Joins one landing leg of a spraying drone to the flat underside of its hub. The leg must come out for repair.

Datum: middle of the hub's underside, x forward, z up, mm; this is the right-hand side.
- Four M3 bolts come down through the hub at x ±18, y −84 and −116, and reach 6 below the underside.
- The leg is a carbon tube, 25 outside. Its axis meets the underside at (0, −115.3) and runs down and outward at 12° from vertical. The tube ends 33.7 along the axis below the underside.
- A 10 mm rail runs along x at y −77.5, z −52; keep clear.
- Hard landing: 180 N upward at the skid, at y −198, z −389, anywhere within x ±208.
- Wet grass and spray mist, 5 to 40 °C.
- 20 a year, for both sides.

A socket at 12° under a level flange is awkward to mill but prints in one piece, so I use sintered PA12.

The landing load tips the bracket about its outer edge at y −128. Taking 180 N x 70 mm over both bolt rows, each inner bolt pulls 133 N. With all of it on one skid end, two bolts pull 180 x (208 − 23) / (2 x 41) = 406 N each and the neck, which also stands 78 mm inboard of the skid, sees 180 x (208 + 78) / 2770 = 19 MPa; both are to be tested. Sintered PA12 breaks at about 45 MPa, and sooner at 40 °C, so the neck is a solid 26 mm square: a 16 mm slot through it would save a little plastic, but leave two walls that see 180 x 208 / 970 + 180 x 78 / 2090 = 45 MPa. The flange is 6 mm thick, as deep as the bolts reach, and holds heat-set M3 inserts.

The socket is 33 mm outside and takes 36 mm of tube, with a wall of about 4 mm. A carbon tube dislikes a set screw, so a 1.5 mm slit and one M3 pinch bolt close the socket round it. 

The solid neck joins socket and flange. A 6 mm rib braces it, clear of the rail.

The model, in CadQuery:

```python
"""Leg bracket. The right one, about the middle of the hub's underside."""

import math
import cadquery as cq

M3_CLEAR = 3.4
LEAD_IN, SLIP = 0.5, 0.1  # chamfer at the mouth of a bore, and the play of a tube in its open clamp
INSERT_HOLE = 4
LOWER_Z = 449
TUBE_D = 25
SKID_Y = 198
SKID_Z = 60
SPLAY = 12
LEG_TOP = 364
SOCKET_D = 33
SOCKET_MOUTH = 328
SOCKET_TOP = 368
BRACKET_W, BRACKET_T, BRACKET_IN, BRACKET_OUT = 46, 6, 76, 128
BRACKET_X = 18
BRACKET_Y = (84, 116)
BRACKET_SCREWS = [(s * BRACKET_X, -y) for s in (-1, 1) for y in BRACKET_Y]
PINCH_X, PINCH_Z, PINCH_HALF, SLIT = 20, 334, 5.5, 1.5

splay = math.radians(SPLAY)
leg = cq.Plane(
    origin=(0, -SKID_Y, SKID_Z - LOWER_Z),
    xDir=(1, 0, 0),
    normal=(0, math.sin(splay), math.cos(splay)),
)
mouth = cq.Plane(origin=leg.toWorldCoords((0, 0, SOCKET_MOUTH)), xDir=leg.xDir, normal=leg.zDir)
pinch = cq.Plane(origin=leg.toWorldCoords((0, 0, PINCH_Z)), xDir=leg.xDir, normal=leg.yDir)

# the neck, solid to bear a landing on one skid end
neck = (
    cq.Workplane(leg)
    .workplane(offset=SOCKET_TOP)
    .placeSketch(cq.Sketch().rect(26, 26).vertices().fillet(4))
    .extrude(40)
    .cut(cq.Workplane("XY").box(100, 400, 50, centered=(True, True, False)))
)

plate = (
    cq.Workplane("XY")
    .center(0, -(BRACKET_IN + BRACKET_OUT) / 2)
    .rect(BRACKET_W, BRACKET_OUT - BRACKET_IN)
    .extrude(-BRACKET_T)
    .edges("|Z")
    .fillet(5)
)

rib = (
    cq.Workplane("YZ")
    .polyline([(-BRACKET_IN, -BRACKET_T), (-110, -BRACKET_T), (-112, -33), (-105, -33)])
    .close()
    .extrude(3, both=True)
)

socket = cq.Workplane(mouth).circle(SOCKET_D / 2).extrude(SOCKET_TOP - SOCKET_MOUTH)

lug = (
    cq.Workplane(pinch)
    .center(PINCH_X / 2 + 3, 0)
    .slot2D(PINCH_X + 4, 10)
    .extrude(PINCH_HALF, both=True)
)

tube = cq.Workplane(mouth).circle((TUBE_D + SLIP) / 2).extrude(LEG_TOP - SOCKET_MOUTH)

# A chamfer at the mouth of a bore.
lead_in = cq.Workplane(
    obj=cq.Solid.makeCone(
        (TUBE_D + SLIP) / 2 + LEAD_IN,
        (TUBE_D + SLIP) / 2 - LEAD_IN,
        2 * LEAD_IN,
        pnt=mouth.origin,
        dir=mouth.zDir,
    )
)

slit = cq.Workplane(mouth).center(15, 0).rect(30, SLIT).extrude(28)
pinch_hole = cq.Workplane(pinch).center(PINCH_X, 0).circle(M3_CLEAR / 2).extrude(PINCH_HALF, both=True)
screw_holes = cq.Workplane("XY").pushPoints(BRACKET_SCREWS).circle(INSERT_HOLE / 2).extrude(-BRACKET_T)

result = (
    neck.union(plate)
    .union(rib)
    .union(socket)
    .union(lug)
    .cut(tube)
    .cut(lead_in)
    .cut(slit)
    .cut(pinch_hole)
    .cut(screw_holes)
)
```
